- Seals a servo's lead where it leaves the case and passes a pull on the lead into the case wall.
- Datum: the wall's outer face, x outward along the lead.
- Wall: aluminium, 2.45 mm thick, with a notch 7 mm wide and 3 high, open at its lower edge. Its outer face has upright grooves, also round the notch, 1.5 mm wide, 0.7 deep and 2.5 from centre to centre. A plastic rim of the same thickness closes the notch afterwards; the case's O-ring lies in a groove along this rim, stands 0.2 mm proud and passes under the notch.
- Lead: three round cores side by side, 1.6 mm across, 1.65 mm apart, threaded through by hand.
- Behind the wall, a tie around the cores bears on this part with up to 20 N.
- Rain, mud, grease inside.
- Quantity: 20,000 a year.

It has to seal on two surfaces, the notch and the cores, so it is squeezed on both. I mould it in nitrile rubber, which stands the grease.

The waist is 7.3 x 3.3 mm, 0.15 over the notch on every side, and the plastic rim compresses it when the case closes. Flanges of 8.8 x 5 mm hold it on both faces of the wall. The inner one is 2 mm thick, because the tie pulls on it. Its overlap on the wall and the plastic rim is 44 - 21 = 23 mm², so 20 N presses with under 1 MPa.

The passage is three holes of 1.4 mm, joined by a narrow slot. Each core is 0.2 mm larger than its hole and seals by stretching it. Tight holes are hard to thread, so the outer end flares to 2 mm at 45 degrees. A tapered nose, 0.6 mm long, surrounds the lead where it leaves.

CAD program (CadQuery, mm):

```python
"""Grommet. X runs outward along the lead, from the outer face of the wall, which the code calls the sleeve."""

import cadquery as cq

SLEEVE_END = 2.45  # the wall's thickness at the lead
NOTCH_W, NOTCH_H = 7, 3
CORE_D = 1.6
CORE_PITCH = 1.65
GROMMET_W, GROMMET_H, GROMMET_R, FLANGE_T, NOSE_L, GROMMET_SQUEEZE = 8.8, 5, 0.4, 1.6, 0.6, 0.15
INNER_FLANGE_T, PASSAGE_D, PASSAGE_WEB, FLARE_H = 2, 1.4, 0.5, 2  # the passage grips and seals the cores, and is flared for threading them


def lead_passage():
    """The grommet's hole; X runs along the lead."""
    length = NOSE_L + FLANGE_T + SLEEVE_END + INNER_FLANGE_T
    mouth = cq.Workplane("YZ", origin=(FLANGE_T + NOSE_L, 0, 0))
    cores = mouth.rarray(CORE_PITCH, 1, 3, 1).circle(PASSAGE_D / 2).extrude(-length)
    web = mouth.rect(2 * CORE_PITCH, PASSAGE_WEB).extrude(-length)
    flare = mouth.slot2D(2 * CORE_PITCH + FLARE_H, FLARE_H).extrude(-FLARE_H / 2 + PASSAGE_WEB / 4, taper=45)
    return cores.union(web).union(flare)


flange = cq.Sketch().rect(GROMMET_W, GROMMET_H).vertices().fillet(GROMMET_R)
nose = cq.Sketch().rect(GROMMET_W - 1, GROMMET_H - 1).vertices().fillet(CORE_D)

grommet = (
    cq.Workplane("YZ")
    .rect(NOTCH_W + 2 * GROMMET_SQUEEZE, NOTCH_H + 2 * GROMMET_SQUEEZE)
    .extrude(-SLEEVE_END)
)
for x, thickness in (0, FLANGE_T), (-SLEEVE_END, -INNER_FLANGE_T):
    grommet = grommet.union(cq.Workplane("YZ", origin=(x, 0, 0)).placeSketch(flange).extrude(thickness))
grommet = grommet.union(
    cq.Workplane("YZ", origin=(FLANGE_T, 0, 0)).placeSketch(nose).extrude(NOSE_L, taper=30)
)

result = grommet.cut(lead_passage())
```
